Rotor housing for a drone's outrunner motor, which drives a propeller directly at up to 6,000 rpm. Heights are measured up the rotor's axis from the arm's centreline.
- Magnet ring with its own steel back: 69 outside, 17 high, from z = 24 to 41.
- Stator inside it: 62 across, windings from z = 22 to 42.5. It needs a flow of cooling air.
- Fixed deck below at z = 16, 75 across.
- Upper bearing: a shim on its inner ring, 16 across, ends at z = 44 and carries this piece.
- Shaft: 10.53 seat up to z = 53, then a head 13 across and 1.4 high.
- Propeller hub: flat underside at z = 54.5, a disc 30 across with two opposite arms, 16 wide, that reach 29.5 from the axis; held by four M3 screws on a 23 circle that reach down to z = 45.5.
- Loads: 3 N m and 100 N upward. Run true, outdoors. 1,440 a year.

Runout matters most, so the skirt, the magnets' seat and the shaft's seat are turned in one chucking. The magnet ring brings its own steel back, so the bell carries no flux and can be light 6061-T6.

The skirt is 72 mm outside with a 69.05 mm seat for the ring, a wall of about 1.5 mm. It ends at z = 18, and the 2 mm gap above the deck lets air in. Eight pockets, 5.5 mm deep, are milled into the ceiling. The 2 mm ribs left between them act as a fan, and two 4.5 mm holes per pocket let the air out through the side. The crown over the pockets is still about 2 mm thick.

Inside the pockets the middle stays solid to 33 mm diameter. It holds the 10.5 mm press seat and four M3 threads through its full 10.5 mm. The shaft's head sits in a 13.2 mm recess, so thrust pushes the bell up against the head and doesn't rely on the press fit.

The model, in CadQuery:

```python
"""Motor bell."""

import math
import cadquery as cq

FIT = 0.05  # play of the magnet ring in its seat
STATOR_H = 15
STATOR_Z = 25
BEARING_W = 6
BEARING_ZS = (17, 37)
SHIM_T = 1
RING_D = 69
RING_H = 17
BELL_D, BELL_LOW, BELL_INNER_D, BELL_TOP, BELL_CROWN_D = 72, 18, 66, 51.5, 64
BELL_CEILING = BEARING_ZS[1] + BEARING_W + SHIM_T
BELL_RING_D, BELL_RING_H, BOSS_D, BOSS_Z = 52, 0.6, 30, 54.5
VANES, VANE_T, FAN_RS, FAN_H, FAN_CORNER = 8, 2, (16.5, 32.5), 5.5, 5.3  # a fan in the bell's ceiling draws air up through the stator
VENT_D, VENT_SPREAD, VENT_Z = 4.5, 7, BELL_CEILING + FAN_H / 2  # two outlets between each pair of vanes
SHAFT_SEAT_D = 10.5
SHAFT_HEAD_D = 13
SHAFT_HEAD_T = 1.5
HUB_PCD = 23

VENT_ANGLES = [360 * k / VANES + side * VENT_SPREAD for k in range(VANES) for side in (-1, 1)]


def bell_profile():
    """The bell's outside from the boss down, as (radius, z)."""
    r = BELL_D / 2
    return [(BOSS_D / 2 - 0.5, BOSS_Z), (BOSS_D / 2, BOSS_Z - 0.5), (BOSS_D / 2, BOSS_Z - 1.5), (BELL_RING_D / 2 - BELL_RING_H, BELL_TOP + BELL_RING_H), (BELL_RING_D / 2, BELL_TOP),
            (BELL_CROWN_D / 2, BELL_TOP), (r, BELL_TOP - 1.5), (r, BELL_LOW + 0.4), (r - 0.4, BELL_LOW)]


def bell_bore():
    """Its inside from the skirt up: the magnet ring's seat, the ceiling, the shaft's seat."""
    seat, step, head = (RING_D + FIT) / 2, STATOR_Z + (STATOR_H + RING_H) / 2, (SHAFT_HEAD_D + 0.2) / 2
    return [(seat + 0.4, BELL_LOW), (seat, BELL_LOW + 0.4), (seat, step), (BELL_INNER_D / 2, step), (BELL_INNER_D / 2, BELL_CEILING), (SHAFT_SEAT_D / 2, BELL_CEILING),
            (SHAFT_SEAT_D / 2, BOSS_Z - SHAFT_HEAD_T - 0.4), (SHAFT_SEAT_D / 2 + 0.4, BOSS_Z - SHAFT_HEAD_T), (head, BOSS_Z - SHAFT_HEAD_T), (head, BOSS_Z)]


def fan_pocket():
    """The room between two vanes, about the x axis."""
    def corner(r, side):
        angle = side * (math.pi / VANES - math.asin(VANE_T / 2 / r))
        return (r * math.cos(angle), r * math.sin(angle))

    inner, outer = FAN_RS
    return (
        cq.Sketch()
        .segment(corner(inner, -1), corner(outer, -1))
        .arc(corner(outer, -1), (outer, 0), corner(outer, 1))
        .segment(corner(outer, 1), corner(inner, 1))
        .arc(corner(inner, 1), (inner, 0), corner(inner, -1))
        .assemble()
        .reset()
        .vertices()
        .fillet(FAN_CORNER)
        .reset()
    )


bell = (
    cq.Workplane("XZ")
    .polyline(bell_profile() + bell_bore())
    .close()
    .revolve(360, (0, 0), (0, 1))
    .copyWorkplane(cq.Workplane("XY", origin=(0, 0, BOSS_Z)))
    .polarArray(HUB_PCD / 2, 45, 360, 4)
    .hole(3, BOSS_Z - BELL_CEILING)
)

pocket = cq.Workplane("XY", origin=(0, 0, BELL_CEILING)).placeSketch(fan_pocket()).extrude(FAN_H)
for k in range(VANES):
    bell = bell.cut(pocket.rotate((0, 0, 0), (0, 0, 1), 360 * k / VANES))

vent = cq.Workplane("YZ", origin=(BELL_D / 2 - 5, 0, VENT_Z)).circle(VENT_D / 2).extrude(10)
for angle in VENT_ANGLES:
    bell = bell.cut(vent.rotate((0, 0, 0), (0, 0, 1), angle))

result = bell
```
